Design the first compound gear of a servo train. It turns freely on a fixed 1.2 mm steel pin. Datum: the underside of its larger gear, z = 0.

Input is a brass pinion 9 mm away: 10 teeth, module 0.3, 20°, shift +0.4 module, present from z −0.1 to 1.9. Output goes to an acetal wheel, also 9 mm away: 50 teeth, module 0.3, 25°, shift −0.2 module, z 1.45 to 2.95. Its teeth are 0.083 mm thinner than that shift gives, and its roots have room for a mating addendum of 1.1 module. Both steps are 5:1.

The gear rests on a fixed boss, 3.4 mm across, whose top is at z 0.4; the deck around it is at z −0.3. Another gear on the same pin rests on top at z 3.4. Other moving parts pass over the larger gear from z 1.45.

It delivers 12 mN m at stall and runs at 2,260 rpm, greased, from −20 to 60 °C. Quantity: 300,000 a year.

Both neighbours are fixed, so the teeth follow: a 50-tooth wheel with −0.4 shift and a 10-tooth pinion with +0.2. At 25° that shift is enough to avoid undercut. The acetal teeth are thin, so the pinion's are made 0.038 mm thicker than the shift gives, with an addendum of 1.1 module; 0.083 − 0.038 = 0.045 mm of backlash remains.

At stall the small teeth carry 12 / 1.5 = 8 N, light enough for unfilled nylon, which also differs from the brass and acetal it meets. Both rows of teeth are moulded in one core, so they stay concentric.

The wheel is 1 mm thick, which leaves 0.45 mm below the parts that pass over it. A recess 4 mm across and 0.4 mm deep lets the boss reach up into the gear, so the wheel can run low over the deck. The pinion continues to z 3.4 to carry the next gear.

The bore is 1.23 mm, 0.03 mm over the pin, with a lead-in at each end. The gate sits in a well 0.5 mm deep, where its scar cannot rub.

CAD program (FreeCAD, mm):

```python
"""Gear 1."""

import FreeCAD as App
import Part
from FreeCAD import Vector
from math import acos, cos, pi, radians, sin, tan

LEAD_IN = 0.3
DECK_Z = 22.8  # gear deck, as a height in the servo; the gear itself is drawn from its underside, z = 0
STAGES = [(0.3, 10, 50, 20), (0.3, 10, 50, 25), (0.4, 10, 35, 20), (0.5, 12, 32, 25)]
TOOTH_FORMS = [(0.4, 0.1, 1, 0.2), (0.2, 0.2, 1.1, 0.15), (0.4, 0.15, 1.05, 0.1), (0.1, -0.2, 0.9, 0.1)]
ROOT_ROOM = 0.25  # in modules, under the tips of the mate
PIN_D = 1.2
PIN_PLAY = 0.03
PIN_BOSS_D = 3.4
GEAR_GAP = 0.45  # between gears that pass over each other
GEAR1_FACE = 1
GEAR2_FACE = 1.5
GEAR1_Z, GEAR1_RECESS = DECK_Z + 0.3, (PIN_BOSS_D + 0.6, 0.4)  # the centre pin's boss reaches up into gear 1
GEAR2_Z = GEAR1_Z + GEAR1_FACE + GEAR_GAP
GEAR3_Z = GEAR2_Z + GEAR2_FACE + GEAR_GAP
GEAR1_H = GEAR3_Z - GEAR1_Z
WELL_D = 2.2
WELL_H = 0.5
GEAR1_WELL_R = 4.2


def recess(d, h, x=0.0):
    """A round recess in the underside, narrowing upward by 20 degrees a side."""
    return Part.makeCone(d / 2, d / 2 - h * tan(radians(20)), h, Vector(x, 0, 0))


def turned(*points):
    """Half a section (radius, z), revolved about z."""
    corners = [Vector(r, 0, z) for r, z in points]
    half = Part.Face(Part.makePolygon(corners + corners[:1]))
    return half.revolve(Vector(0, 0, 0), Vector(0, 0, 1), 360)


def spline(points):
    curve = Part.BSplineCurve()
    curve.interpolate(points)
    return curve.toShape()


def teeth(z, module, count, pressure_angle, shift, thicker, addendum, dedendum, first):
    """An involute spur gear at height z, with a tooth at the angle first, and round roots."""
    angle, pitch = radians(pressure_angle), module * count / 2
    base, tip, root = pitch * cos(angle), pitch + module * (addendum + shift), pitch - module * (dedendum - shift)
    involute = lambda a: tan(a) - a
    half = lambda r: (pi / 2 + 2 * shift * tan(angle) + thicker) / count + involute(angle) - involute(acos(min(base / r, 1)))
    low = max(base, root + 0.35 * module)
    radii = [low + (tip - low) * f for f in (0, 0.12, 0.35, 0.65, 1)]
    at = lambda r, a: Vector(r * cos(a), r * sin(a), z)
    edges = []
    for k in range(count):
        a, step = radians(first) + 2 * pi * k / count, 2 * pi / count
        edges.append(spline([at(r, a - half(r)) for r in radii]))
        edges.append(Part.Arc(at(tip, a - half(tip)), at(tip, a), at(tip, a + half(tip))).toShape())
        edges.append(spline([at(r, a + half(r)) for r in reversed(radii)]))
        edges.append(Part.Arc(at(low, a + half(low)), at(root, a + step / 2), at(low, a + step - half(low))).toShape())
    return Part.Face(Part.Wire(edges))


def pinion(z, stage, toward):
    """The pinion of a stage, with a tooth toward its wheel."""
    module, count, _, angle = STAGES[stage]
    shift, thicker, addendum, backlash = TOOTH_FORMS[stage]
    return teeth(z, module, count, angle, shift, thicker - backlash / 2, addendum, 1 + ROOT_ROOM, toward)


def wheel(z, stage, toward):
    """The wheel of a stage, with a gap toward its pinion."""
    module, _, count, angle = STAGES[stage]
    shift, thicker, addendum, backlash = TOOTH_FORMS[stage]
    return teeth(z, module, count, angle, -shift, -thicker - backlash / 2, 1, addendum + ROOT_ROOM, toward + 180 / count)


def pin_bore(z0, z1):
    """The running bore of a compound gear, with a lead-in at each end."""
    r = (PIN_D + PIN_PLAY) / 2
    return turned((0, z0), (r + 0.1, z0), (r, z0 + LEAD_IN), (r, z1 - LEAD_IN), (r + 0.1, z1), (0, z1))


gear = wheel(0, 0, 270).extrude(Vector(0, 0, GEAR1_FACE))
gear = gear.fuse(pinion(GEAR1_FACE, 1, 270).extrude(Vector(0, 0, GEAR1_H - GEAR1_FACE))).removeSplitter()
gear = gear.cut(recess(*GEAR1_RECESS))
gear = gear.cut(pin_bore(GEAR1_RECESS[1], GEAR1_H))
gear = gear.cut(recess(WELL_D, WELL_H, GEAR1_WELL_R))

result = gear
Part.show(result)
```
